- 12,000 a year, for the rear end of a hosed-down servo motor: it carries the sliding rear bearing and the encoder.
- Datum: the frame's rear end and the shaft axis, plus is rearward.
- Frame: bore 122.5, four M5 threads at (37.5, 59) and quarter turns, 3 mm dowel at (31.5, 61), 4 proud. A 1.5 mm O-ring seals the bore.
- Bearing: 40 × 12, from -9 to +3, free to slide; 249 N radial. A wave washer behind it works at 2 mm height and 115 N. An O-ring round it, centred at -3, stops creep.
- Encoder: 65 across, seated at 9.5, 22 mm centre hole. On a 52 circle: M3 at 90°, 210°, 330°; 3 mm dowels at 30° and 150°.
- Cover: 108.5 bore, gasket land at 8, M4 at (±26, 58.5), (-26, -58.5), (32, -55.5).
- A 6 mm hex key must pass on each diagonal, 72.5 from the axis.

Three things have to share one axis here: frame, bearing and encoder. I die-cast the piece in A380 and turn the spigot, bearing seat and encoder hole in one chucking.

The spigot is 122.48 mm, 0.02 under the frame's bore. The bearing seat is 40.02 mm so the ring can slide, with a groove for the O-ring at -3. Its floor lies at +5, which leaves exactly the washer's 2 mm behind the ring.

The plate is 8 mm thick at its land, but a web with six ribs spans from hub to rim, only 3 mm thick outside the encoder's pad. Bosses under the web give depth for the encoder's screws and dowels. A milled pad, 1.5 mm above the land, seats the encoder. A rib 108 mm across and 4 high centres the cover with 0.25 mm a side and keeps wires out of the joint. The corners are cut back to a radius of 67 mm, so the hex key's axis clears them by 5.5.

CAD program (build123d, mm):

```python
"""Rear bracket."""

from math import cos, radians, sin, tan
from build123d import *

STOCK = 0.5                              # left on the casting for machining
DRAFT, DRAFT_IN = 1.2, 2.5               # degrees, outside and inside of die castings
LEAD = 0.5                               # lead-in chamfer
CLEAR = {3: 3.4, 4: 4.5, 5: 5.5}         # clearance holes by thread
FLANGE = 130
HALF = FLANGE / 2
WEB = 3
TIE = (37.5, 59)                         # one of the four M5 screws at each end of the frame
DOWEL = (31.5, 61)
DOWEL_D = 3
DOWEL_PLAY = 0.2
DOWEL_TIGHT = 0.02
SPIGOT_L, SPIGOT_PLAY, RIM_D = 6, 0.02, 115   # the spigot centres the bearing in the frame
RING_DEPTH = 1.15
RING_W = 2
RING_LAND = 1.5
RIB_T, HUB_WALL = 2.5, 3.5
REAR_BEARING = (17, 40, 12, 24.4)
CREEP_RING_AT = 166                      # an O-ring in the rear seat keeps the sliding outer ring from creeping round
FRAME_END_AT = 169                       # this and CREEP_RING_AT count from the motor's front mounting face, 169 ahead of z = 0
WAIST_R = 64.5
BLEND_R = 6
GROOVE_FIRST, GROOVE_PITCH, GROOVE_W = 23.5, 7, 4.6        # left side as the right, turned half round
REAR_BORE = 122.5
BRACKET_T, BRACKET_TOP_HALF, BRACKET_SIDE_HALF, BRACKET_WAIST_R = 8, 44.5, 43, 67
BRACKET_HUB_L, TAIL_HOLE = 10, 22
PAD_D, PAD_H, PAD_BOSS_D = 66, 1.5, 7
PILOT_RIB_D, PILOT_RIB_H, PILOT_RIB_T = 108, 4, 2          # centres the cover and its gasket, and keeps the wires out of the joint
COVER_SCREW = (26, 58.5)
COVER_CLOCK = 6                          # degrees by which one ear underneath is set off, so that the cover fits one way only
CARRIER_CIRCLE = 52
HEAD_DOWEL_DEPTH = 8
UP = (Align.CENTER, Align.CENTER, Align.MIN)
DOWN = (Align.CENTER, Align.CENTER, Align.MAX)


def lean(depth, degrees=DRAFT_IN):
    """How far a drafted wall moves over its depth."""
    return depth * tan(radians(degrees))


def turned(point, degrees):
    a = radians(degrees)
    return point[0] * cos(a) - point[1] * sin(a), point[0] * sin(a) + point[1] * cos(a)


def around(point, count, start=0):
    return [turned(point, start + 360 / count * k) for k in range(count)]


def corners(point):
    return [(sx * point[0], sy * point[1]) for sx, sy in ((1, 1), (-1, 1), (-1, -1), (1, -1))]


TIES = around(TIE, 4)
COVER_SCREWS = [*corners(COVER_SCREW)[:3], turned(corners(COVER_SCREW)[3], COVER_CLOCK)]
CARRIER_SCREWS = around((0, CARRIER_CIRCLE / 2), 3)
HEAD_DOWELS = [turned((0, CARRIER_CIRCLE / 2), side * 60) for side in (-1, 1)]


def section(points, plane=Plane.XZ):
    """A closed outline through (u, v) or (u, v, corner radius); on XZ it is a half section to revolve."""
    with BuildSketch(plane) as sketch:
        Polygon(*[p[:2] for p in points], align=None)
        for p in points:
            if len(p) > 2:
                fillet(sketch.vertices().sort_by_distance((p[0], p[1], 0))[0], p[2])
    return sketch.sketch


def cross_outline(top, side, waist, z=0, grooved=True):
    """The cross of the frame: flat top and bottom, stepped corners, two and three grooves beside each side panel."""
    rows = [(sx * HALF, sx * way * (GROOVE_FIRST + k * GROOVE_PITCH)) for sx in (1, -1) for way, count in ((1, 3), (-1, 2)) for k in range(count)]
    with BuildSketch(Plane.XY.offset(z)) as sketch:
        Circle(waist)
        Rectangle(top + HALF, side + HALF, mode=Mode.INTERSECT)
        Rectangle(2 * top, FLANGE)
        Rectangle(FLANGE, 2 * side)
        fillet([v for v in sketch.vertices() if abs(Vector(v).length - waist) < 1e-3], BLEND_R)
        if grooved:
            with Locations(*rows):
                Rectangle(HALF, GROOVE_W, mode=Mode.SUBTRACT)
            Circle(WAIST_R)
            fillet([v for v in sketch.vertices() if abs(Vector(v).length - WAIST_R) < 1e-3 and abs(v.Y) < side - 1], 1)
        fillet([v for v in sketch.vertices() if max(abs(v.X), abs(v.Y)) > HALF - 1e-3], 0.8)
    return sketch.sketch


def rib(start, end, width, height, degrees):
    """A rib along x that stands on z = 0, with draft, a rounded top and blended roots."""
    side = [(width / 2 + 1.2, -1), (width / 2 + 1.2, 0), (width / 2, 0, 0.8), (width / 2 - lean(height, degrees), height, 0.6)]
    with BuildPart() as part:
        extrude(section([*side, *[(-p[0], *p[1:]) for p in side[::-1]]], Plane.YZ.offset(start)), amount=end - start, dir=(1, 0, 0))
    return part.part


def drafted(sketch, amount, degrees):
    """The sketch extruded along z by amount, up or down, with all its walls leaning inward."""
    solids = []
    for face in sketch.faces():
        with BuildPart() as part:
            extrude(face, amount=amount, dir=(0, 0, 1))
            draft([f for f in part.faces() if abs(f.normal_at().Z) < 0.5], Plane(face.center(), z_dir=(0, 0, amount)), degrees)
        solids.append(part.part)
    return solids


def spigot_cut(bore, way):
    """What the lathe takes from round a spigot that stands out from z = 0 along way, with its O-ring groove and lead-in."""
    r, floor = (bore - SPIGOT_PLAY) / 2, bore / 2 - RING_DEPTH
    points = [(FLANGE, 0), (r, 0), (r, RING_LAND), (floor, RING_LAND), (floor, RING_LAND + RING_W), (r, RING_LAND + RING_W),
              (r, SPIGOT_L - 2 * LEAD), (r - 2 * LEAD, SPIGOT_L + 2 * LEAD), (FLANGE, SPIGOT_L + 2 * LEAD)]
    return [(x, way * z) for x, z in points]


def reamed(d, depth):
    """A blind reamed hole that goes down from z = 0, with its lead-in and the drill's point."""
    core = d / 2 - 0.1
    with BuildPart() as part:
        revolve(section([(0, 0), (d / 2 + 0.3, 0), (d / 2, -0.3), (d / 2, -depth), (core, -depth), (core, -depth - 1), (0, -depth - 1 - lean(core, 20))]), axis=Axis.Z)
    return part.part


def bracket_casting():
    """The rear bracket as it leaves the die; z = 0 is its joint face, and it parts there."""
    floor, hub, seat = BRACKET_T - WEB, REAR_BEARING[1] / 2 + HUB_WALL, REAR_BEARING[1] / 2 - STOCK
    rim, pad, mouth = RIM_D / 2 + 0.8, BRACKET_T + PAD_H + STOCK, -BRACKET_HUB_L
    land, pilot, crest = BRACKET_T + STOCK, PILOT_RIB_D / 2, BRACKET_T + PILOT_RIB_H
    with BuildPart() as part:
        add(drafted(cross_outline(BRACKET_TOP_HALF, BRACKET_SIDE_HALF, BRACKET_WAIST_R, -STOCK), BRACKET_T + 2 * STOCK, 1.7))
        Cylinder(rim + 1, 4 * BRACKET_T, mode=Mode.SUBTRACT)
        # spigot, web, bearing hub, the cover's pilot rib and the encoder's pad
        revolve(section([
            (TAIL_HOLE / 2 - STOCK, floor - STOCK), (seat + 0.2 - lean(floor - mouth), floor - STOCK), (seat + 0.2, mouth), (hub, mouth),
            (hub + lean(floor - mouth, DRAFT), floor, 1.5), (rim - lean(floor + SPIGOT_L), floor, 1.5), (rim, -SPIGOT_L), (REAR_BORE / 2 + STOCK, -SPIGOT_L),
            (REAR_BORE / 2 + STOCK + 0.2, -STOCK), (REAR_BORE / 2 + STOCK + 0.2, land), (pilot + STOCK, land, 0.8), (pilot + STOCK - 0.1, crest - 3 * LEAD), (pilot - LEAD, crest),
            (pilot - PILOT_RIB_T, crest), (pilot - PILOT_RIB_T - lean(PILOT_RIB_H, 5), BRACKET_T, 0.8), (PAD_D / 2 + 0.3, BRACKET_T), (PAD_D / 2, pad),
            (TAIL_HOLE / 2 - STOCK + 0.25, pad)]), axis=Axis.Z)
        # six ribs, and bosses for the encoder's screws and dowels
        with Locations(Location((0, 0, floor), (180, 0, 0))), PolarLocations(0, 6, 30):
            add(rib(hub - 1, rim + 1, RIB_T + 0.5, floor + SPIGOT_L / 2, DRAFT_IN))
        with BuildSketch(Plane.XY.offset(floor + 1), mode=Mode.PRIVATE) as bosses:
            with Locations(*CARRIER_SCREWS, *HEAD_DOWELS):
                Circle(PAD_BOSS_D / 2)
        add(drafted(bosses.sketch, -floor - 2 - SPIGOT_L / 2, DRAFT_IN))
        with Locations(*[(x, y, -STOCK) for x, y in TIES]):
            Cone(CLEAR[5] / 2 - 0.7, CLEAR[5] / 2 - 0.3, land + STOCK, align=UP, mode=Mode.SUBTRACT)
    return part.part


def ring(outside, bore, height):
    with BuildPart() as part:
        Cylinder(outside / 2, height, align=UP)
        Hole(bore / 2)
    return part.part


floor, seat, mouth, pad = BRACKET_T - WEB, REAR_BEARING[1] / 2 + 0.01, -BRACKET_HUB_L, BRACKET_T + PAD_H
with BuildPart() as part:
    add(bracket_casting())
    # turned: spigot; sliding seat of the bearing (G7) with its O-ring's groove, and the encoder's pilot hole; milled: the pad, the gasket's land and the pilot rib
    revolve(section(spigot_cut(REAR_BORE, -1)), axis=Axis.Z, mode=Mode.SUBTRACT)
    revolve(section([(0, mouth), (seat + LEAD, mouth), (seat, mouth + LEAD), (seat, floor), (TAIL_HOLE / 2, floor), (TAIL_HOLE / 2, pad - LEAD), (TAIL_HOLE / 2 + LEAD, pad),
                     (PAD_D / 2 + 1, pad), (PAD_D / 2 + 1, pad + 1), (0, pad + 1)]), axis=Axis.Z, mode=Mode.SUBTRACT)
    with Locations((0, 0, CREEP_RING_AT - FRAME_END_AT)):
        Cylinder(REAR_BEARING[1] / 2 + RING_DEPTH, RING_W, mode=Mode.SUBTRACT)
    with Locations((0, 0, BRACKET_T)):
        add(ring(2 * FLANGE, PILOT_RIB_D, PILOT_RIB_H), mode=Mode.SUBTRACT)
    with Locations(*[(x, y, pad) for x, y in HEAD_DOWELS]):
        add(reamed(DOWEL_D - DOWEL_TIGHT, HEAD_DOWEL_DEPTH), mode=Mode.SUBTRACT)
    for places, d, top, depth in ((TIES, CLEAR[5], BRACKET_T, BRACKET_T), (COVER_SCREWS, 4, BRACKET_T, BRACKET_T),
                                  ([DOWEL], DOWEL_D + DOWEL_PLAY, BRACKET_T, BRACKET_T), (CARRIER_SCREWS, 3, pad, pad + SPIGOT_L)):
        with Locations(*[(x, y, top) for x, y in places]):
            Cylinder(d / 2, depth, align=DOWN, mode=Mode.SUBTRACT)

result = part.part
```
